The trigger of a hand-held spray gun is a fork that straddles the body and swings on one pin. Design that pin.

From the gun's middle plane: the body's faces are at 9 mm either side, with a 5.00 mm hole right through. The fork's cheeks are 1.5 mm sheet, their outer faces at 11 mm, with 5.1 mm holes. The trigger swings 12° at every stroke, all day, and must never be pinched.

The worst load is 280 N across the pin, shared by both cheeks, when the trigger is squeezed hard against a shut paint valve. The gun is washed in solvent. A repairer must be able to take the pin out with hand tools, and nothing sharp may face the painter's fingers. Volume: 8,000 a year.

Strength doesn't decide this pin. Each cheek carries 140 N, which is 7 MPa of shear in a 4.92 mm shank. Wear does: the same 140 N presses on 4.92 x 1.5 mm of sheet edge, or 19 MPa, at every hard squeeze. So the pin is turned from 420 stainless and hardened, then tumbled and passivated.

The shank has 0.08 mm of play in the body. A 9 mm head, 2.2 mm thick, rests on one cheek. On the other side a bought E-clip for a 4 mm groove holds the pin, and comes off with a screwdriver. The groove starts 22.4 mm from the head, while the fork measures 22 mm, so at least 0.4 mm of float remains and the clip can't pinch the cheeks. Head and tail are chamfered, and tumbling takes off the remaining edges.

CAD program (CadQuery, mm):

```python
"""Pivot pin. z = 0 is the underside of the head, on a cheek's outer face 11 mm from the gun's middle plane; the shank runs up z."""

import cadquery as cq

PIVOT_D = 5
TRIGGER_HALF = 11
PIN_GRIP = 2 * TRIGGER_HALF + 0.4


def pin(d, head, groove):
    flange = cq.Workplane("XY").circle(head / 2).extrude(-2.2).faces("<Z").edges().chamfer(0.3)
    shank = (
        cq.Workplane("XY")
        .circle((d - 0.08) / 2)
        .extrude(PIN_GRIP + 2.2)
        .faces(">Z")
        .edges()
        .chamfer(0.3)
    )
    ring = cq.Workplane("XY", origin=(0, 0, PIN_GRIP)).circle(d).circle(groove / 2).extrude(0.8)
    return flange.union(shank).cut(ring)


result = pin(PIVOT_D, 9, 4)
```
